- Sixteen a year, used in sets of four.
- Each set holds a servo's mounting plate level above an aluminium shelf in a boat's steering bay.
- Heights from the shelf's top: plate underside at 37 mm, belt centre at 73 mm.
- At each point an M6 screw goes down through the plate into a thread in the shelf. The plate is 8 mm thick and has slots 6.6 mm wide and 14.6 mm long, so that it can slide to tension the belt.
- The four stand in two pairs, 34 mm apart along the belt's pull and 120 mm across it.
- Load: 1 kN of belt pull, either way, with 6 kN of preload in each screw.
- Around each centre a circle of 22 mm is free.
- Damp, salty air.

A plain sleeve under screw preload does this job. It is 6061-T6 aluminium, drilled and parted off from bar, then faced to 37 mm; equal lengths keep the plate level and the pulleys in line.

The belt pulls 73 mm above the shelf: 1 kN × 73 mm over pairs 34 mm apart puts about 1.1 kN on each pillar. The 6 kN preload stays well above that, so no joint opens.

The diameter is 16 mm, inside the 22 mm circle. The plate's slot takes away much of the contact, and about 90 mm² remain on the top face. There 7.1 kN bear about 80 MPa, which the aluminium carries.

The 6.6 mm bore clears the M6 screw. A 0.5 mm chamfer on the top edge keeps a burr from marking the plate as it slides.

The part in build123d (millimetres):

```python
"""Servo pillar."""

from build123d import *

PILLAR_D = 16
PILLAR_H = 37
CLEAR = {3: 3.4, 4: 4.5, 5: 5.5, 6: 6.6, 8: 9, 10: 11, 12: 13.5}


def half_section(points):
    """Radius and height of a round piece, ready to revolve about z."""
    with BuildSketch(Plane.XZ) as section:
        Polygon(*points, align=None)
    return section.sketch


r, bore = PILLAR_D / 2, CLEAR[6] / 2
with BuildPart() as pillar:
    revolve(half_section([(bore, 0), (r, 0), (r, PILLAR_H - 0.5), (r - 0.5, PILLAR_H), (bore, PILLAR_H)]), Axis.Z)

result = pillar.part
```
